- Holds two folding blades on a drone's clockwise motor; goes on and off by hand.
- Datum: the motor's foot, z up the shaft.
- Motor bell: top plate from z 15.8 to 17. Three 60° windows, radius 4.8 to 9.6, at 90, 210 and 330°. Under the plate, 3 mm detents 0.5 mm deep at radius 6.7, 51° anticlockwise of each window's middle. Windings begin at z 13.2.
- The anticlockwise motor's windows span radius 3.8 to 8.6 and must refuse this hub.
- Spring: 5 mm outside, from z 17 to 21 when fitted.
- Shaft: 3.03 mm, ends at z 26.
- Blades: eyes 2.6 mm thick with 4.16 mm bores, undersides at z 22.3, pivots 9.5 mm each side. They must swing freely.
- A cap lies on top from z 25, held by 2 mm rivets through the pivots.
- Loads: 7.3 N thrust, 0.12 N m, and about 130 N outward from each blade at 8,000 rpm.
- 600,000 a year.

Push, twist, let go: that calls for hooks, and hooks with detents are cheap only when moulded. PA6-GF30 is stiff enough for them. Torque puts 0.12 / 0.0067 / 3 = 6 N on each hook, which bends its column to less than 10 MPa.

Each hook has a column that drives against the window's end, and a toe that reaches under the bell's plate. A bump 0.45 mm high on the toe rises into the detent. The skirt stops 0.6 mm above the bell, so a push frees the bump before the hub bottoms. A rib at radius 7.4 to 9.4 passes this motor's windows and jams on the other's, which end at 8.6.

Openings in the hub's plate above the toes let the mould's upper half reach through and form them without slides.

The blades turn on 4 mm posts that rise to z 25, 0.1 mm above the eyes. The rivets clamp cap to post, and the blades stay free. The toes, their bumps and the openings' lower ends stop at radius 7.2, though the columns reach 7.6. The openings flare by 0.23 mm on their way up: from 7.6 one would reach 7.83 and cut a groove 0.33 mm deep into the post beside it, which begins at 7.5, just where the blade's pull bears. From 7.2 they reach 7.43 and clear the post by 0.07 mm. The 3.2 mm bore centres the hub on the shaft.

The part in CadQuery (millimetres):

```python
"""Propeller hub cw."""

import math
import cadquery as cq

SIDES = (-1, 1)  # left, right
SHUT_OFF = 3
MOTOR_HEIGHT = 17
BELL_UNDERSIDE = 15.8
SHAFT_D = 3
BELL_WINDOWS, BELL_WINDOW, HOOK_R, HUB_PUSH = (30, 150, 270), 60, (5.8, 7.6), 0.6
TOE_R = (5.8, 7.2)  # shorter than the columns, so that the flared openings above clear the blade posts
HOOK_RIB_R = {1: (4, 6), -1: (7.4, 9.4)}
DETENT_DEPTH = 0.5
HUB_Z = 20.7
BLADE_Z = 22.3
HUB_CAP_Z = 25
HUB_TOP = 26.3
BLADE_PIVOT = 9.5
BLADE_POST_D = 4


def turned(profile, start=0, angle=360):
    """A profile (radius, z) revolved about the Z axis."""
    solid = cq.Workplane("XZ").polyline(profile).close().revolve(angle, (0, 0), (0, 1))
    return solid.rotate((0, 0, 0), (0, 0, 1), start)


def peg(at, diameter, z0, z1, draft=1.0):
    """A round boss or core pin with this diameter at z0, narrowing toward z1; a negative draft widens it."""
    far = diameter / 2 - abs(z1 - z0) * math.tan(math.radians(draft))
    return turned([(0, z0), (diameter / 2, z0), (far, z1), (0, z1)]).translate((*at, 0))


def sector(r0, r1, z0, z1, middle, angle):
    return turned([(r0, z0), (r1, z0), (r1, z1), (r0, z1)], start=middle - angle / 2, angle=angle)


def hook_windows():
    """Openings over the hooks' toes, through which tapered blades of the mould form them."""
    (r0, r1), tip = TOE_R, BELL_UNDERSIDE + DETENT_DEPTH - 0.05
    flare = (HUB_Z - tip) * math.tan(math.radians(SHUT_OFF))
    side = [(0, BELL_UNDERSIDE), (0, tip), (flare, HUB_Z), (flare, HUB_TOP)]
    blade = turned([*((r1 + out, z) for out, z in side), *((r0 - out, z) for out, z in side[::-1])], start=-20, angle=40)
    for s in SIDES:
        beyond = (
            cq.Workplane("XY")
            .box(100, 100, 50, centered=(True, True, False))
            .rotate((0, 0, 0), (1, 0, 0), -s * (90 + SHUT_OFF))
            .rotate((0, 0, 0), (0, 0, 1), s * 12)
            .translate((0, 0, tip))
        )
        blade = blade.cut(beyond)
    return cq.Workplane("XY").newObject(
        [blade.val().rotate((0, 0, 0), (0, 0, 1), turn - BELL_WINDOW / 2 - 12) for turn in BELL_WINDOWS]
    )


def propeller_hub(rib):
    """Pushed down and twisted: the drive torque holds each hook against the end of its window."""
    plate = cq.Workplane("XY", origin=(0, 0, HUB_Z))
    thickness = BLADE_Z - 0.1 - HUB_Z
    hub = plate.circle(9.5).extrude(thickness).union(plate.slot2D(2 * BLADE_PIVOT + 7.4, 7.4).extrude(thickness))
    for s in SIDES:  # the rivets clamp through these posts, and leave the blades free
        hub = hub.union(peg((s * BLADE_PIVOT, 0), BLADE_POST_D, HUB_Z + 1, HUB_CAP_Z, 0.5))
        hub = hub.cut(peg((s * BLADE_PIVOT, 0), 2, HUB_Z, HUB_CAP_Z, 0))
    windows = hook_windows()
    hub = hub.cut(windows)
    hub = hub.union(peg((0, 0), 8.4, HUB_Z, MOTOR_HEIGHT + HUB_PUSH)).union(peg((0, 0), 6.4, HUB_Z, HUB_CAP_Z))
    for turn in BELL_WINDOWS:
        end = turn - BELL_WINDOW / 2
        hub = (
            hub.union(sector(*HOOK_R, BELL_UNDERSIDE - 1.3, HUB_Z, end + 14, 28).cut(windows))
            .union(sector(*rib, BELL_UNDERSIDE - 1.3, HUB_Z, end + 18, math.degrees(1.1 / rib[0])))
            .union(sector(*TOE_R, BELL_UNDERSIDE - 1.3, BELL_UNDERSIDE, end - 12, 24))
            .union(sector(*TOE_R, BELL_UNDERSIDE, BELL_UNDERSIDE + DETENT_DEPTH - 0.05, end - 19.5, 9))
        )
    return hub.cut(peg((0, 0), 5.4, MOTOR_HEIGHT, HUB_Z + 0.3)).cut(peg((0, 0), SHAFT_D + 0.2, HUB_Z, HUB_TOP, 0))


right = propeller_hub(HOOK_RIB_R[-1])
left = right.mirror("XZ")

result = left
```
